- Closes the rear of a robot's elbow, where three motors are put in and serviced.
- Datum: the centre of the opening, on the housing's machined rear face.
- Opening: 172 wide, 150 high.
- The face has six M5 threads, 10 deep, at (±93, ±44) and (0, ±81).
- A rubber gasket lies between, 1 thick and squeezed to 0.8, 200 x 176 outside.
- Behind the face, plugs and cables bulge out by up to 40.
- Paper dust must stay out, and the cover should survive a knock.
- It rides on the moving arm, so mass counts.
- No tool may cost more than 15,000 dollars; 1,500 covers a year.

The cables need 40 of depth, so a flat plate won't do. The cover is a dome 56 deep with 51.5 of room inside.

A bent sheet box would need four welded, dust-tight corners. A die for a cover of this size would break the tool budget. A sand casting on one core needs only a pattern and a core box, and aluminium A356 keeps it light. Its walls are 4.5 thick, and their slope of over 4° lets pattern and core draw easily.

A flat rim, 200 x 176 like the gasket, surrounds the dome. It is 7 thick at the screws, stiff enough to press the gasket between them. The dome's foot is 174 x 150, so a 10 mm spot face fits beside it at every screw.

Only the joint face, the six 5.5 holes and their spot faces are machined. The rest is painted as cast.

CAD program (FreeCAD, mm):

```python
"""Rear cover. z = 0 is its joint face, which the squeezed gasket holds 0.8 off the housing's rear face; z points away from the housing."""

import FreeCAD as App
import Part
from FreeCAD import Vector

STOCK = 3  # facing cuts start 1 above this; the cover is cast with 2 on its joint face and 1.5 at the screws
CLEAR = {3: 3.4, 4: 4.5, 5: 5.5, 6: 6.6, 8: 9, 10: 11, 12: 13.5, 16: 18.5}


def grid(us, vs):
    return [(u, v) for u in us for v in vs]


REAR_COVER = (200, 176, 56)
COVER_RIM = 7


def outline(w, h, r, level):
    """A centred oblong with rounded corners."""
    x, y = w / 2, h / 2
    up = Vector(0, 0, 1)
    return Part.Wire([
        Part.makeLine(Vector(-x + r, -y, level), Vector(x - r, -y, level)),
        Part.makeCircle(r, Vector(x - r, -y + r, level), up, 270, 360),
        Part.makeLine(Vector(x, -y + r, level), Vector(x, y - r, level)),
        Part.makeCircle(r, Vector(x - r, y - r, level), up, 0, 90),
        Part.makeLine(Vector(x - r, y, level), Vector(-x + r, y, level)),
        Part.makeCircle(r, Vector(-x + r, y - r, level), up, 90, 180),
        Part.makeLine(Vector(-x, y - r, level), Vector(-x, -y + r, level)),
        Part.makeCircle(r, Vector(-x + r, -y + r, level), up, 180, 270),
    ])


def drafted(w, h, r, layers):
    """A loft of one outline through (level, inset)."""
    wires = [outline(w - 2 * by, h - 2 * by, r - by, level) for level, by in layers]
    return Part.makeLoft(wires, True, True)


def cover_screws(size):
    return grid((-size[0] / 2 + 7, size[0] / 2 - 7), (-size[1] / 4, size[1] / 4)) + grid((0,), (-size[1] / 2 + 7, size[1] / 2 - 7))


def cover_skin(size):
    """A domed motor cover on z = 0, with a bolting rim."""
    w, h, depth = size
    rim = drafted(w, h, 22, [(-2, 0), (COVER_RIM + 1.5, 0.5)])
    dome = drafted(w - 26, h - 26, 18, [(COVER_RIM, 0), (depth - 10, 3), (depth - 3, 6), (depth, 12)])
    return rim.fuse(dome).removeSplitter()


def cover_room(size):
    w, h, depth = size
    return drafted(w - 35, h - 35, 14, [(-3, -0.8), (depth - 12, 3), (depth - 7, 5), (depth - 4.5, 10)])


def cover_cuts(size):
    w, h = size[0] + 8, size[1] + 8
    # Joint face
    cuts = [Part.makeBox(w, h, STOCK + 1, Vector(-w / 2, -h / 2, -STOCK - 1))]
    for x, y in cover_screws(size):
        # Screws
        cuts.append(Part.makeCylinder(CLEAR[5] / 2, COVER_RIM + 2, Vector(x, y, 0)))
        # Screw seats
        cuts.append(Part.makeCylinder(10 / 2, 2, Vector(x, y, COVER_RIM)))
    return cuts


cover = cover_skin(REAR_COVER).cut(cover_room(REAR_COVER))
for cutter in cover_cuts(REAR_COVER):
    cover = cover.cut(cutter)

result = cover.removeSplitter()
Part.show(result)
```
